A flat battery pack, 58.5 mm wide, 101.5 mm long, 15 mm high and 225 g, must slide into a small robot from the front and be held there, yet come out without dismantling; 300 carriers are needed a year. Take the pack's middle as datum. The carrier slides on a 6 mm deck, with 19.05 mm of height above it and 70 mm of width between the fittings at its sides. From the deck above, screw heads hang down 2.4 mm, and two soft strips, 4 mm thick, keep the pack from rising. Two servo cases form the rear stop: their front faces are 69.1 mm behind the datum, and there is a gap of 34 mm between them, open to a finger from behind. Two 4-40 screws, 12.7 mm long, come up through the deck on the centreline, 58.75 mm ahead of and behind the datum. A soft pad, 3 mm thick when squeezed, sits at each end of the pack. The pack's two leads, 2.6 mm thick, leave its rear end with their middles 7.5 mm above the deck, and rise through the gap between the servos to a plug.

The deck already carries the pack's weight, and the strips above keep it down, so the carrier only has to surround it. A flat frame of 6 mm acrylic does that, laser-cut in one piece.

The bay is 59.5 x 107.5 mm: 0.5 mm of play at each side, and 3 mm at each end for the pads. The frame is 69 mm wide, which leaves sides of 4.75 mm. Its rear edge meets the servo cases and sets the position.

A key, 33 mm wide and 5 mm long, enters the gap between the servos with 0.5 mm at each side. Its 3 mm chamfers steer it in. Once the two screws are out and the pack is unplugged, a finger on it pushes the tray out again.

The two screw holes are drilled and tapped 4-40 in the frame's end bars. Six millimetres give about nine turns of thread, so no loose nuts are needed between the decks.

CAD program (CadQuery, mm):

```python
"""Battery tray. A frame round the pack. It slides in on the lower deck until it meets the servos, whose cases centre its key;
with its two screws out and the pack unplugged, a finger on the key pushes it out at the front.
The robot's front is toward -y, z = 0 is the top of the deck, and the pack's middle lies at x = 0, y = 2."""

import cadquery as cq

NO4 = 2.84
SHEET = 6  # set to each lot's measured thickness before cutting: the key's width follows it
PLATE_X = 40.5  # from the robot's middle to the middle plane of each acrylic plate that carries a servo
PLATE_OUT = PLATE_X + SHEET / 2
DRIVE_Y = 81
SERVO_W = 19.8
SERVO_DOWN = 26.5
CELL_D, CELL_L, SLEEVE, CELLS = 14.5, 50.5, 0.25, (4, 2)
PACK_W = CELLS[0] * CELL_D + 2 * SLEEVE
PACK_L = CELLS[1] * CELL_L + 2 * SLEEVE
PACK_Y = 2
PACK_PLAY = 0.5
FOAM_FITTED = 3
BAY_L = PACK_L + 2 * FOAM_FITTED
TRAY_W, TRAY_BAR, TRAY_R, BAY_R = 69, 10, 4, 1
TRAY_FRONT, TRAY_REAR = PACK_Y - BAY_L / 2 - TRAY_BAR, DRIVE_Y - SERVO_W / 2
KEY_W, KEY_L, KEY_TAPER = 2 * (PLATE_OUT - SERVO_DOWN) - 2 * PACK_PLAY, 5, 3  # the tray's key between the servos
TRAY_SCREWS = [(0, PACK_Y + e * (BAY_L + TRAY_BAR) / 2) for e in (-1, 1)]

frame = (
    cq.Workplane("XY", origin=(0, (TRAY_FRONT + TRAY_REAR) / 2, 0))
    .box(TRAY_W, TRAY_REAR - TRAY_FRONT, SHEET, centered=(True, True, False))
    .edges("|Z")
    .fillet(TRAY_R)
)
key = (
    cq.Workplane("XY", origin=(0, TRAY_REAR, 0))
    .box(KEY_W, KEY_L, SHEET, centered=(True, False, False))
    .edges("|Z and >Y")
    .chamfer(KEY_TAPER)
)
bay = (
    cq.Workplane("XY", origin=(0, PACK_Y, 0))
    .box(PACK_W + 2 * PACK_PLAY, BAY_L, SHEET, centered=(True, True, False))
    .edges("|Z")
    .fillet(BAY_R)
)
tray = (
    frame.union(key)
    .cut(bay)
    .faces(">Z")
    .workplane(origin=(0, 0, 0))
    .pushPoints(TRAY_SCREWS)
    .hole(NO4)  # tapped 4-40
)

result = tray
```
